This sliding pin locks a tilting head by entering holes in its curved steel rim. All distances run from the mouth of the bronze sleeve that guides it. The rim is 5 mm thick, begins 1.5 mm in front of the mouth, and has 11 mm holes. The sleeve's bore is 14 mm and 60.5 mm deep; its 4 mm floor has an 8.5 mm hole, behind which a thin M8 nut and an M8 fork joint pull the pin back by 7.5 mm. A coil spring, 10.8 mm inside, fits in the bore and pushes the pin forward. The rim can load the tip sideways with 1,350 N, and release takes up to 120 N. It works unlubricated in a cleanroom; 30 a year are wanted.

Side load, sliding and a steel rim call for a hard surface, so the pin is turned from 420 stainless; nose and piston are induction hardened and ground.

The nose is 10 mm, which leaves 0.5 mm all round in the hole so that it drops in readily. The rim's middle is 4 mm from the mouth, so bending is 1,350 x 4 = 5.4 N m, or 55 MPa. Its end has a 1 mm lead.

Behind it a piston of 13.95 mm, 30.5 mm long, slides in the sleeve with 0.05 mm of play; that length keeps it from tipping under the side load. A 10 mm stem then runs inside the spring. It ends in a shoulder 7.5 mm before the sleeve's floor, which stops the pull before the spring is crushed. The 8 mm tail passes the floor and is threaded M8 for nut and fork. The whole pin is 88 mm long.

The part in FreeCAD (millimetres):

```python
"""Lock pin. Its tip is at z = 0 and its tail points to +z; with the pin locked, the sleeve's mouth is at z = 7.5.

The stations LOCK_TIP, SLEEVE_NOSE, PISTON_BACK, SLEEVE_FLOOR and LOCK_TAIL are distances from the axis on which the head tilts.
"""

import FreeCAD as App
import Part
from FreeCAD import Vector

LOCK_TRAVEL = 7.5
LOCK_TIP = 67
SLEEVE_NOSE = 74.5
PISTON_BACK = 105
SLEEVE_FLOOR = 135
LOCK_TAIL = 155
LOCK_D = 10
PISTON_D = 14
TAIL_D = 8
PISTON_PLAY = 0.05


def turned(*outline):
    """A half section of (radius, z) corners, turned about z."""
    points = [Vector(r, 0, z) for r, z in outline]
    face = Part.Face(Part.makePolygon(points + points[:1]))
    return face.revolve(Vector(0, 0, 0), Vector(0, 0, 1), 360)


piston, back, stop, tail = (r - LOCK_TIP for r in (SLEEVE_NOSE, PISTON_BACK, SLEEVE_FLOOR - LOCK_TRAVEL, LOCK_TAIL))
nose, slide = LOCK_D / 2, (PISTON_D - PISTON_PLAY) / 2

result = turned((0, 0), (nose - 1, 0), (nose, 1), (nose, piston), (slide - 0.5, piston), (slide, piston + 0.5), (slide, back),
                (nose, back), (nose, stop), (TAIL_D / 2, stop), (TAIL_D / 2, tail - 0.9), (TAIL_D / 2 - 0.9, tail), (0, tail))
Part.show(result)
```
